- Rigid link between the shoulder and elbow joints of a 12 kg robot arm; 500 a year.
- Datum: lower end face, on the link's axis. The upper end face is at 575 mm.
- Lower neighbour: spigot 124.93 mm across, 18 mm long, with 16 radial M5 threads 13 mm from the face, the first at 11.25°. A 4 mm dowel stands 5 mm out at radius 67, at 22.5°.
- Upper neighbour: spigot 99.94 mm across, 16 mm long, with 16 radial M4 threads 12 mm from its face, the first at 11.25°. A 3 mm dowel stands 4 mm out at radius 53.75, at −22.5°.
- Around each end sit a 7 mm trim ring and then a 15 mm rubber band, 146 mm outside below and 118 mm above. The rings' bores are 143.05 and 115.05 mm.
- Three 3 mm wires pass inside.
- Peak bending: 568 N m at the lower end.
- Coolant splashes; people touch it.

The link must be light, stiff and hollow, with two accurate ends of different size. At 500 a year a metal die pays. A sand core forms the inside, whose bore runs parallel for over 400 mm; a steel core would need taper to draw out. So it is gravity die cast in A356, and only the ends are machined.

The waist is 118 mm across, the same as the upper end, with a 5.5 mm wall. Its section modulus is about 52,000 mm³, so the peak gives 568,000 / 52,000 = 11 MPa. Strength is ample there. A 70 mm flare leads down to the 146 mm lower end without a step.

The sockets are bored to 125 and 100 mm. At the lower one 9 mm of wall remains under the band, deep enough to countersink M5 heads and still leave 6 mm of plain hole. The dowel holes are 0.2 mm wide of their dowels, because the spigots do the centring. Paint covers the cast outside.

The part in CadQuery (millimetres):

```python
"""Upper link."""

import math
import cadquery as cq

UPPER_ARM = 718  # J2 to J3
KEY_PLAY = 0.2  # across: a coupling's dowel only keys it; the spigot centres it, and the countersunk screws set its angle
LEAD = 0.5  # lead-in chamfer
EDGE = 0.3  # broken edge
STOCK = 1.5  # cast faces that are machined
CLEARANCE = {4: 4.5, 5: 5.5}
SUNK_HEAD = 2.24  # ISO 10642: head across, in diameters
DRILL_POINT = 0.3  # height of a 118 degree point, in diameters


class ModuleSizes:
    """One size of joint: k = 0 for J1 and J2, 1 for J3."""

    def __init__(self, k):
        # outside
        self.rim_r = (73, 59)[k]  # bright ring, band and port
        self.port_x = (78, 65)[k]  # shoulder of the port
        self.ring_w = 7  # bright ring, which ends before the heads of the coupling screws
        self.band_w = (12, 10)[k]  # black band at the output, wide enough to cover the screws' heads
        self.link_band_w = 15  # black band on a link
        self.seat_r = (71.5, 57.5)[k]  # under the bands
        # coupling: a spigot in a socket, with a ring of radial screws under the band
        self.spigot_r = (62.5, 50)[k]
        self.spigot_l = (18, 16)[k]
        self.joint_screw = (5, 4)[k]
        self.joint_screws = 16
        self.joint_screw_z = self.ring_w + self.band_w / 2
        self.key_d, self.key_l, self.key_r = (4, 3)[k], (10, 8)[k], (67, 53.75)[k]  # a dowel in the shoulder, so that it fits one way only


LARGE = ModuleSizes(0)
MEDIUM = ModuleSizes(1)
UPPER_L = UPPER_ARM - LARGE.port_x - MEDIUM.port_x
UPPER_R = 59
UPPER_FLARE = 70
UPPER_WALL = 5.5
LINK_LAND, LINK_BLEND = 3, 8  # straight, next to a band; and the round from there into the flare


def revolved(*corners):
    """A round piece about Z. A corner is (r, z)."""
    return cq.Workplane("XZ").polyline(corners).close().revolve(360, (0, 0, 0), (0, 1, 0))


def key_hole(c):
    """The hole for the coupling's dowel, midway between two screws."""
    drill = c.key_d + KEY_PLAY
    depth = c.key_l / 2 + LEAD
    angle = math.radians(360 / c.joint_screws)
    hole = revolved((0, 0), (drill / 2, 0), (drill / 2, depth), (0, depth + DRILL_POINT * drill))
    return hole.translate((c.key_r * math.cos(angle), c.key_r * math.sin(angle), 0))


def countersunk_holes(c):
    """The ring of radial screw holes."""
    hole, head = CLEARANCE[c.joint_screw] / 2, SUNK_HEAD * c.joint_screw / 2
    depth = c.seat_r - c.spigot_r + 1
    screw = (
        revolved((0, -depth), (hole, -depth), (hole, hole - head), (head + LEAD, LEAD), (0, LEAD))
        .rotate((0, 0, 0), (0, 1, 0), 90)
        .translate((0, 0, c.joint_screw_z))
        .val()
    )
    return (
        cq.Workplane("XY")
        .polarArray(c.seat_r, 180 / c.joint_screws, 360, c.joint_screws)
        .eachpoint(lambda place: screw.moved(place))
    )


def link_outside(low, length, waist, flare):
    """A link's outside as cast: the coupling's diameter at each end, a hollow flare at the foot, and the waist."""
    start = low.ring_w + low.link_band_w + LINK_LAND
    step = low.rim_r - waist
    flare_r = (flare**2 + step**2) / (2 * step)
    # centres of the flare and of the round below it, and where the two meet
    flare_x, flare_z = waist + flare_r, start + flare
    blend_x = low.rim_r - LINK_BLEND
    blend_z = flare_z - math.sqrt((flare_r + LINK_BLEND) ** 2 - (flare_x - blend_x) ** 2)
    part = LINK_BLEND / (flare_r + LINK_BLEND)
    meet = (blend_x + part * (flare_x - blend_x), blend_z + part * (flare_z - blend_z))
    return (
        cq.Workplane("XZ")
        .moveTo(0, 0)
        .lineTo(0, length)
        .lineTo(waist, length)
        .lineTo(waist, flare_z)
        .tangentArcPoint(meet, relative=False)
        .tangentArcPoint((low.rim_r, blend_z), relative=False)
        .lineTo(low.rim_r, 0)
        .close()
        .revolve(360, (0, 0, 0), (0, 1, 0))
    )


def link_room(low, high, length, waist, flare, wall):
    """A link's inside as cast."""
    bore, foot, head = waist - wall, low.spigot_r - STOCK, high.spigot_r - STOCK
    first, last = low.ring_w + low.link_band_w, length - high.ring_w - high.link_band_w
    section = (
        cq.Sketch()
        .polygon([
            (0, -2 * STOCK),
            (foot, -2 * STOCK),
            (foot, first + wall),
            (bore, first + 0.7 * flare),
            (bore, last - 4 * wall),
            (head, last),
            (head, length + 2 * STOCK),
            (0, length + 2 * STOCK),
            (0, -2 * STOCK),
        ])
        .vertices(cq.selectors.BoxSelector((bore - 1, first, -1), (foot + 1, last - 1, 1)))
        .fillet(20)
        .reset()
        .vertices(cq.selectors.NearestToPointSelector((head, last, 0)))
        .fillet(6)
        .reset()
    )
    return cq.Workplane("XZ").placeSketch(section).revolve(360, (0, 0, 0), (0, 1, 0))


def cut_coupling(tube, c):
    """Machines the end at z = 0."""
    socket = revolved(
        (0, 0),
        (c.spigot_r + LEAD, 0),
        (c.spigot_r, LEAD),
        (c.spigot_r, c.spigot_l + 1),
        (c.spigot_r - STOCK - 0.5, c.spigot_l + 3),
        (0, c.spigot_l + 3),
    )
    # seat of ring and band
    band_end = c.ring_w + c.link_band_w
    band_seat = revolved(
        (c.seat_r - EDGE, 0),
        (c.seat_r, EDGE),
        (c.seat_r, band_end),
        (c.rim_r + 1, band_end),
        (c.rim_r + 1, 0),
    )
    return tube.cut(socket).cut(band_seat).cut(key_hole(c)).cut(countersunk_holes(c))


def end_for_end(tube, length):
    return tube.rotate((0, 0, 0), (1, 0, 0), 180).translate((0, 0, length))


def link(low, high, length, waist, flare, wall):
    tube = link_outside(low, length, waist, flare).cut(link_room(low, high, length, waist, flare, wall))
    tube = cut_coupling(tube, low)
    tube = cut_coupling(end_for_end(tube, length), high)
    return end_for_end(tube, length)


result = link(LARGE, MEDIUM, UPPER_L, UPPER_R, UPPER_FLARE, UPPER_WALL)
```
